- Drives and carries three overhung wheels at one corner of a heavy platform. 80 a year.
- Distances run outward from the platform's centre line.
- Gearbox: hollow output, 40 mm bore, 11 to 145, with a 12 × 8 × 80 key.
- Taper roller bearings: 60 mm bore at 161 to 191, 85 mm bore at 258 to 294. An M60 × 2 nut and a tab washer set them from the inner side.
- Lip seal for a 100 mm shaft: 295 to 307.
- Wheels: 80 mm hub bores, clamped between 311 and 659 by an M16 screw at the outer end. Keys 12 × 8 × 63 at 373, 497 and 621. Their side discs have 88 mm bores and must slide over the keys.
- Load: 25 kN at 497, rotating; 540 N m drive, 600 N m braking. Endless life wanted.

Rotating bending decides the shape, so I look at each notch along the shaft. The steel is 42CrMo4, quenched and tempered, turned on centres, with all seats ground.

The worst place is the front bearing's shoulder. The moment is 25 kN × 205 mm = 5.1 kN m, or 87 MPa on 84.4 mm diameter. A shallow undercut with a 1.6 mm radius keeps the estimated safety at about 1.7.

The wheels bear on a collar, 96 mm across at its face and 100 mm where it runs in the seal. The 80 mm seat meets it in a 4.5 mm fillet, which fits inside the mouth of the disc's bore. The seat then runs plain to the end, without a shoulder.

The keyways are 5 mm deep, so the keys' corners reach 86.8 mm diameter and the discs pass over them. The axle ends at 658, 1 mm short, so the screw clamps the wheels and not the axle.

The part in OpenSCAD (millimetres):

```openscad
// Wheel axle. 42CrMo4 as sold, quenched and tempered to 30 HRC. The inner wheel's disc bears on the collar, which the seat meets in a ground fillet with no undercut.

$fn = 96;
eps = 0.01;

ROWS = 3;
ROW_W = 124;
OUTER_FACE = 683;
HUB_L = 76;
HUB_BORE = 80;
HUB_KEY = [12, 8, 63];
HUB_KEY_DEPTH = 5;
WHEEL_AT = [for (row = [ROWS - 1 : -1 : 0]) OUTER_FACE - ROW_W * (row + 0.5)];
FRONT_BEARING = [85, 130, 36, 29.5];  // 33017: bore, outside, width, cup width
FRONT_AT = 258;
REAR_BEARING = [60, 100, 30, 23];  // 33112
REAR_AT = 191;
SEAL_D = 100;
LOCKNUT_W = 11;
TAB_WASHER_T = 1.5;  // MB12
TAB_SLOT = [8, 3.5, 28];  // the axle's slot for its inner tab: width, depth, length
HOUSING_FRONT = 307;
DRIVE_D = 40;
DRIVE_END = 40;
DRIVE_KEY = [12, 8, 80];  // DIN 6885
DRIVE_KEY_DEPTH = 5;
DRIVE_KEY_AT = 90;
INNER_FACE = WHEEL_AT[0] - ROW_W / 2;  // the wheels are clamped between these
HUB_OUT = WHEEL_AT[ROWS - 1] + HUB_L / 2;
SEAT_FILLET = 4.5;  // from the wheels' seat to the collar; it lies within the mouth of the disc's bore
PITCH = 2;  // M16
TAP_DRILL = 14;
GROUND = 0.015;
PRESS = 0.03;
SMALL_UNDERCUT = [2.5, 0.3, 0.8];  // DIN 509 E: width, depth, radius
LARGE_UNDERCUT = [4, 0.3, 1.6];

module bore(d, depth) {
    translate([0, 0, -depth]) cylinder(d = d, h = depth + eps);
}

// A blind thread, drilled three pitches deeper.
module tapped(m, depth) {
    bore(m, depth);
    bore(TAP_DRILL, depth + 3 * PITCH);
}

// A round piece from half its section, as [radius, z].
module turned(points) {
    rotate_extrude() polygon(points);
}

// The rounded corner of a seat that runs along way into a shoulder at z, in order of rising z.
function fillet(r, z, radius, way, steps = 8) =
    [for (i = [0 : steps])
        let (a = (way > 0 ? 180 : 270) - 90 * i / steps)
        [r + radius + radius * cos(a), z - way * radius + radius * sin(a)]];

// The run-out of a ground seat that runs up into a shoulder at z.
function undercut(r, z, size = SMALL_UNDERCUT) =
    let (width = size[0], depth = size[1], radius = size[2])
    concat(
        [[r, z - width], [r - depth, z - (width - depth / tan(15))]],
        fillet(r - depth, z, radius, 1)
    );

COLLAR_AT = FRONT_AT + FRONT_BEARING[2];
LOCKNUT_AT = REAR_AT - REAR_BEARING[2];
AXLE_END = HUB_OUT - 1;
AXLE_TAP = 36;
THREAD_FROM = LOCKNUT_AT - TAB_WASHER_T - LOCKNUT_W - 2.5;
SEAT_R = (HUB_BORE - GROUND) / 2;
DRIVE_R = (DRIVE_D - GROUND) / 2;
FRONT_R = (FRONT_BEARING[0] + PRESS) / 2;  // two seats, and M60 x 2
REAR_R = (REAR_BEARING[0] + PRESS) / 2;
THREAD_R = REAR_BEARING[0] / 2;

AXLE_INNER = concat(
    [[DRIVE_R - 1, DRIVE_END], [DRIVE_R, DRIVE_END + 1]],
    undercut(DRIVE_R, THREAD_FROM),
    [
        [THREAD_R - 1.5, THREAD_FROM], [THREAD_R, THREAD_FROM + 1.5],
        [THREAD_R, LOCKNUT_AT + 2], [REAR_R, LOCKNUT_AT + 3],
        [REAR_R, REAR_AT + 2], [REAR_R + 1, REAR_AT + 3],
        [FRONT_R, FRONT_AT - 6]
    ],
    undercut(FRONT_R, COLLAR_AT, LARGE_UNDERCUT),
    [[SEAL_D / 2 - 1, COLLAR_AT], [SEAL_D / 2, COLLAR_AT + 2]]
);
AXLE_OUTER = concat(
    [[SEAL_D / 2, HOUSING_FRONT], [SEAL_D / 2 - 2, INNER_FACE]],  // the seal slides on from this side
    fillet(SEAT_R, INNER_FACE, SEAT_FILLET, -1),
    [[SEAT_R, AXLE_END - 1], [SEAT_R - 1, AXLE_END]]
);
AXLE_RELIEF = [LOCKNUT_AT + 1, 4, THREAD_R - 1.5];  // from, width, radius: the end of the M60 x 2 thread
AXLE_KEYS = concat(
    [[DRIVE_KEY, DRIVE_D / 2 - DRIVE_KEY_DEPTH, DRIVE_KEY_AT]],
    [for (at = WHEEL_AT) [HUB_KEY, HUB_BORE / 2 - HUB_KEY_DEPTH, at]]
);
AXLE_SLOTS = concat(
    AXLE_KEYS,
    [[TAB_SLOT, THREAD_R - TAB_SLOT[1], THREAD_FROM + TAB_SLOT[2] / 2 - TAB_SLOT[0]]]
);

// A round-ended slot along the axle, open outwards from its floor.
module key_slot(size, floor_at, at) {
    width = size[0];
    height = size[1];
    long = size[2];
    translate([floor_at, 0, at])
        rotate([0, 90, 0])
            linear_extrude(height = height + 1)
                hull()
                    for (side = [-1, 1])
                        translate([side * (long - width) / 2, 0]) circle(d = width);
}

module relief() {
    start = AXLE_RELIEF[0];
    width = AXLE_RELIEF[1];
    radius = AXLE_RELIEF[2];
    turned([
        [radius, start], [REAR_R + 1, start],
        [REAR_R + 1, start + width], [radius, start + width]
    ]);
}

module axle() {
    difference() {
        turned(concat([[0, DRIVE_END]], AXLE_INNER, AXLE_OUTER, [[0, AXLE_END]]));
        relief();
        for (slot = AXLE_SLOTS) key_slot(slot[0], slot[1], slot[2]);
        translate([0, 0, AXLE_END]) tapped(16, AXLE_TAP);
    }
}

axle();
```
